- 20 million a year, each used once on a sterile, watery sample.
- This is the outlet of a 5 mL measuring pipette: liquid is sucked in and let out through it, and it must not dribble while the suction is held.
- It closes the lower end of a clear polystyrene tube, 8 mm outside and 5.95 mm inside. Taking that end face as datum, the tube has a 90° countersink, 7 mm wide at the face and 0.525 mm deep, with a flat land outside it.
- The joint is permanent, holds 3 kPa of suction and adds no substance that could reach the sample. No step may trap liquid.
- The tube's lowest line marks 0.5 mL held and must stand on the straight barrel, so this part may hold 0.45 mL at most.
- It reaches into the conical floors of centrifuge tubes.
- Users press its end sideways on vessel walls with up to 2 N.

A joint with nothing added points to a weld, so the tip is polystyrene like the tube. It is injection moulded over one core. The passage widens from a 1.6 mm orifice to 5.95 mm and nowhere narrows, so the core draws out upward; the nozzle has half a degree of draft inside and out.

The end is 3.2 mm across, to enter conical floors and leave little face for a drop. Over 30 mm the outside swells through an S-curve to 8 mm. The tip holds about 0.37 mL, which keeps the 0.5 mL line on the barrel.

A 45° lip fills the countersink, centres the tip and ends flush with the bore. Around it a ridge 0.4 mm wide and 0.3 mm high meets the land and melts under ultrasound.

The wall is 0.8 mm at the nozzle and 1 mm at the joint. The 2 N load bends it most about 10 mm from the end: 2 × 10 / 4.1 mm³ = 5 MPa, which is low for polystyrene.

The model, in CadQuery:

```python
"""Tip. Z runs up from the orifice; the tube's end face, the brief's datum, lies at Z = TIP_LENGTH."""

import cadquery as cq

BARREL_D = 8  # the tube's outside
BORE_D = 5.95  # the tube's bore, extruded, and gauged in line to 0.03 either way
COUNTERSINK_D = 7  # in the tube's lower end; it centres the tip
COUNTERSINK_DEPTH = (COUNTERSINK_D - BORE_D) / 2
TIP_LENGTH = 30
TIP_HEIGHTS = [0, 6, 10, 14, 18, 22, 26, TIP_LENGTH]
TIP_DS = [3.2, 3.3, 3.6, 4.6, 6.0, 7.1, 7.7, BARREL_D]
TIP_BORES = [1.6, 1.7, 2.0, 3.0, 4.3, 5.3, 5.8, BORE_D]  # from the orifice up
RIDGE_D = (BARREL_D + COUNTERSINK_D) / 2
RIDGE_WIDTH, RIDGE_HEIGHT = 0.4, 0.3  # energy director, drawn as moulded; the weld melts it away


def tip_form(diameters):
    """The tip's outside, or its passage, as a solid: a slim cone that swells through an S-curve."""
    end, neck, *shoulder = [(d / 2, height) for d, height in zip(diameters, TIP_HEIGHTS)]
    nozzle = (neck[0] - end[0], neck[1] - end[1])
    return (
        cq.Workplane("XZ")
        .moveTo(*end)
        .lineTo(*neck)
        .spline(shoulder, tangents=[nozzle, nozzle], includeCurrent=True)
        .lineTo(0, TIP_LENGTH)
        .lineTo(0, 0)
        .close()
        .revolve(360, (0, 0, 0), (0, 1, 0))
    )


# a lip fills the tube's countersink, flush with the bore
lip = (
    cq.Workplane("XZ", origin=(0, 0, TIP_LENGTH))
    .polyline([
        (BORE_D / 2, 0),
        (BORE_D / 2 + COUNTERSINK_DEPTH, 0),
        (BORE_D / 2, COUNTERSINK_DEPTH),
    ])
    .close()
    .revolve(360, (0, 0, 0), (0, 1, 0))
)

ridge = (
    cq.Workplane("XZ", origin=(0, 0, TIP_LENGTH))
    .polyline([
        (RIDGE_D / 2 - RIDGE_WIDTH / 2, 0),
        (RIDGE_D / 2 + RIDGE_WIDTH / 2, 0),
        (RIDGE_D / 2, RIDGE_HEIGHT),
    ])
    .close()
    .revolve(360, (0, 0, 0), (0, 1, 0))
)

result = tip_form(TIP_DS).cut(tip_form(TIP_BORES)).union(lip).union(ridge)
```
